Each steered wheel of a small off-road car is driven through a universal joint, and this small part is the joint's centre.
- Drive shaft: ends in a ball of 13.9 mm, forked by a 3.2 mm slot, with a 6.5 mm hole across it. This part lies in that hole and rocks there.
- Wheel axle: a bell with a 14 mm bore round the ball. A hardened 3 mm pin, pressed into the bell, crosses the bell, the fork's slot and the middle of this part, at right angles to the 6.5 mm hole.
- The joint bends by up to 37° and rocks once each way per wheel turn, at about 2,200 rpm.
- Size it for the wheel's whole 5 N m.
- No part of it may touch the bell at any angle.
- Little grease, some grit; 600 a year.

It rocks under load at every turn of the wheel, so wear decides the material: 42CrMo4, turned, hardened to 52 HRC, ground outside and blackened.

The diameter is 6.45 mm, a running fit in the fork. The cross hole is reamed to 3.1 mm before hardening, so the pin passes freely through the barrel and is tight only in the bell. Once it is pressed out of there, the joint comes apart. If the barrel alone carried the torque, the pin would press on the hole with at most 6 × 5,000 ÷ (3 × 6.45²) = 240 MPa, which hardened steel bears without yielding. But the barrel rocks on the pin too, and greased steel on steel stands only about 100 MPa when it rocks. The fork's slot, with 0.1 mm of room on each side of the pin, takes part of the torque, yet the hole can still wear at full torque, the more so with little grease and some grit. Barrel and pin are therefore wearing parts: grease them, check the joint for play, and renew both when it grows.

The length is 12 mm. With 0.4 mm chamfers its corners then reach 6.6 mm from the centre and stay inside the bell's 7 mm radius at every angle. At 13 mm they would reach 7.1 mm and jam.

CAD program (build123d, mm):

```python
"""Joint barrel."""

from math import hypot
from build123d import *

RUN = 0.05
BREAK = 0.4
DRIVE_PIN_D = 3
BARREL_D = 6.5
BARREL_L = 12
EX = Vector(1, 0, 0)


def outline(points, plane=Plane.XY):
    """A closed polygon; a third number rounds that corner."""
    with BuildSketch(plane) as sketch:
        corners = [p[:2] for p in points]
        area = sum(a[0] * b[1] - a[1] * b[0] for a, b in zip(corners, corners[1:] + corners[:1]))
        Polygon(*(corners if area > 0 else corners[::-1]), align=None)
        for radius in sorted({p[2] for p in points if len(p) > 2}):
            fillet([v for v in sketch.vertices() if any(p[2:] == (radius,) and hypot(v.X - p[0], v.Y - p[1]) < 1e-4 for p in points)], radius)
    return sketch.sketch


def frame(origin, z, x=None):
    return Location(Plane(origin=origin, x_dir=x, z_dir=z))


def holes(places, section):
    """Holes of one half section (radius, depth); each place looks out of the metal."""
    tool = Solid.revolve(outline([(0, 0), *((r, -depth) for r, depth in section)], Plane.XZ).face(), 360, Axis.Z)
    with Locations(*places):
        add(tool, mode=Mode.SUBTRACT)


def drilled(places, d, depth, lead=0):
    holes(places, [*([(d / 2 + lead, 0), (d / 2, lead)] if lead else [(d / 2, 0)]), (d / 2, depth), (0, depth)])


with BuildPart() as barrel:
    Cylinder((BARREL_D - RUN) / 2, BARREL_L)
    chamfer(barrel.edges().filter_by(GeomType.CIRCLE), BREAK)
    drilled([frame((BARREL_D, 0, 0), EX)], DRIVE_PIN_D + 0.1, 2 * BARREL_D)

result = barrel.part
```
